- Driven half of a slipping felt clutch on a printer's winding spindle. It passes the felt's drag to the shaft.
- The shaft is 12 mm. Distances run from the end face of its last bearing.
- That bearing's inner ring is 14.9 mm across and turns with the shaft. Its outer ring starts at 18.1 mm and stands still, as does the housing round it, 28 mm across and flush with the bearing.
- A felt ring, 44 mm outside and 12 mm inside, lies against the disc at 12 mm.
- A spring presses the felt with up to 36 N. The clutch slips at up to 0.24 N m each time a label is fed, for about 0.8 s.
- 450 a year, indoors.

The felt needs a flat, smooth face that carries heat away, so this is a solid disc of 6061, turned and anodised. It is 44 mm across, the same as the felt, and its face stands at 12 mm.

Behind it the bearing sets the shape. A boss 15 mm across and 0.9 mm high faces the inner ring only, with 0.1 mm to spare. The rest of the disc stays 1 mm away from the still outer ring and the housing.

That leaves a body 11 mm thick. It has room for an M4 set screw at its middle, 6.5 mm from the bearing. At the shaft's surface the drag is 0.24 N m/6 mm = 40 N. With the spring's 36 N along the shaft that makes 54 N, which one screw holds.

The bore is 12.03 mm, reamed, so the disc slides on by hand yet runs true. It is turned and parted off in one chucking, then faced.

The part in build123d (millimetres):

```python
"""Clutch disc. z runs along the shaft, away from the last bearing, whose end face lies at z = HOUSING_L = 37."""

import math
from build123d import *

X, Y, Z = Vector(1, 0, 0), Vector(0, 1, 0), Vector(0, 0, 1)
CUT = Mode.SUBTRACT


def at(point, way=Z, x=None):
    """A place whose z points along way."""
    way = Vector(way).normalized()
    return Location(Plane(Vector(point), x_dir=x or (Y if abs(way.X) > 0.99 else (X - way * way.X)), z_dir=way))


def rod(places, d, z0, z1, mode=Mode.ADD):
    """Round stock, or a hole, from z0 to z1 along the z of each place."""
    with Locations(*[p * Pos(0, 0, (z0 + z1) / 2) for p in (places if isinstance(places, list) else [places])]):
        return Cylinder(d / 2, abs(z1 - z0), mode=mode)


def outline(corners, plane=Plane.XY):
    """A closed outline through corners (u, v) or (u, v, radius)."""
    turns = []
    for before, corner, after in zip(corners[-1:] + corners, corners, corners[1:] + corners[:1]):
        p, radius = Vector(corner[:2]), corner[2] if len(corner) > 2 else 0
        a, b = (Vector(before[:2]) - p).normalized(), (Vector(after[:2]) - p).normalized()
        half = math.radians(a.get_angle(b)) / 2
        turns.append((p + a * (radius / math.tan(half)), p + (a + b).normalized() * (radius / math.sin(half) - radius), p + b * (radius / math.tan(half))) if radius else (p,))
    with BuildSketch(plane) as sketch:
        with BuildLine():
            for turn, following in zip(turns, turns[1:] + turns[:1]):
                if len(turn) > 1:
                    ThreePointArc(*turn)
                if (turn[-1] - following[0]).length > 1e-4:
                    Line(turn[-1], following[0])
        make_face()
    return sketch.sketch


def turned(profile, mode=Mode.ADD):
    """Revolves a half section of (radius, z) corners about z."""
    return revolve(outline(profile, Plane.XZ), Axis.Z, mode=mode)


def stepped(steps, lead=0.5):
    """The half section of a shaft of (diameter, from, to) steps, with a lead-in at both ends."""
    side = [(d / 2, z) for d, z0, z1 in steps for z in (z0, z1)]
    (r0, z0), (r1, z1) = side[0], side[-1]
    return list(dict.fromkeys([(0, z0), (r0 - lead, z0), (r0, z0 + lead), *side[1:-1], (r1, z1 - lead), (r1 - lead, z1), (0, z1)]))


def bored(steps, lead=0.5):
    """The half section of a bore of (diameter, from, to) steps, with a lead-in at both mouths."""
    return stepped(steps)[:1] + [(steps[0][0] / 2 + lead, steps[0][1])] + stepped(steps, lead)[2:-2] + [(steps[-1][0] / 2 + lead, steps[-1][2])] + stepped(steps)[-1:]


HOUSING_L = 37

with BuildPart() as part:
    turned(stepped([(15, HOUSING_L + 0.1, HOUSING_L + 1), (44, HOUSING_L + 1, 49)], 0.3))
    turned(bored([(12.03, HOUSING_L + 0.1, 49)], 0.3), CUT)
    rod(at((0, 0, 43.5), X), 4, 0, 30, CUT)

result = part.part
```
